A drop-proof sensor robot has carbon-tube rods that slip out of their end fittings for packing. This part finishes each tube end and receives the fitting.

Datum: the tube's end face, plus outward.
- Tube: 14.5 mm outside, 12.7 mm bore. Nothing may stand proud of its outside.
- Fitting: a 13 mm hexagon shoulder seats at +2 mm. Its 9.4 mm spigot reaches to -8 mm and slides by hand.
- An O-ring, 1.5 mm thick in a 7.1 mm groove, sits on the spigot at -4.5 mm and needs about 20% squeeze.
- Worst landing: 3.6 kN of thrust into the tube. Separately, a cord pulls the fitting with 1800 N toward the tube, 23.5° off its axis, from a point 11 mm off-axis at +8 mm.
- Outdoor use, -20 to +50 °C. Every gram counts.
- 2400 a year.

The insert must pass thrust to the tube and guide a sliding spigot, so it is a flanged sleeve, turned from 6061-T6 bar, anodised and bonded in.

The 2 mm flange covers the tube's end. There 3.6 kN bears on 38 mm², at 94 MPa, so the glue round the shank does not carry the thrust. The 12.5 mm shank leaves 0.1 mm all round for epoxy over 18 mm, and a 0.5 mm chamfer starts it in the bore. Bare aluminium corrodes where it touches wet carbon fibre, and the flange sits on the tube's cut fibres. So the insert is anodised 0.01 mm thick ahead of bonding, and the epoxy is spread over the tube's end face too. The flange is pressed home until about 0.05 mm of epoxy is left, a film too thin to squeeze out from under the 0.9 mm wall. The model's sizes are those after anodising.

A 9.5 mm bore gives the spigot 0.05 mm a side and squeezes the O-ring from 1.5 to 1.2 mm. Its countersunk mouth leads the ring in.

The spigot ends at -8 mm, so from -8.5 mm inward the bore opens to 10.8 mm, which saves half a gram. The off-centre cord leaves about 19.5 N·m at that depth after the shoulder's reaction. Even if this thinnest section (83 mm³ of metal under the anodising) took it all, without help from the tube, it would see 235 MPa, against a yield of 240.

The model, in OpenSCAD:

```openscad
// Rod insert. Anodised, then bonded in the tube, whose end lies at z = 0. Sizes are those after anodising.

$fn = 96;

TUBE_D = 14.5;
FLANGE_T = 2;
INSERT_D = 12.5;
INSERT_L = 18;
INSERT_BORE = 9.5;
// past the fitting's spigot the insert is drilled out
RELIEF_D = 10.8;
RELIEF_L = 9.5;
DRILL_POINT = 140;
LEAD_IN = 0.5;

function slope(height, angle) = height * tan(angle);

module insert() {
    relief_top = RELIEF_L - INSERT_L;
    point_h = slope((RELIEF_D - INSERT_BORE) / 2, 90 - DRILL_POINT / 2);

    rotate_extrude()
        polygon([
            // outside, from the bottom up
            [RELIEF_D / 2, -INSERT_L],
            [INSERT_D / 2 - LEAD_IN, -INSERT_L],
            [INSERT_D / 2, -INSERT_L + LEAD_IN],
            [INSERT_D / 2, 0],
            [TUBE_D / 2, 0],
            [TUBE_D / 2, FLANGE_T],
            // bore, from the top down
            [INSERT_BORE / 2 + LEAD_IN, FLANGE_T],
            [INSERT_BORE / 2, FLANGE_T - LEAD_IN],
            [INSERT_BORE / 2, relief_top + point_h],
            [RELIEF_D / 2, relief_top]
        ]);
}

insert();
```
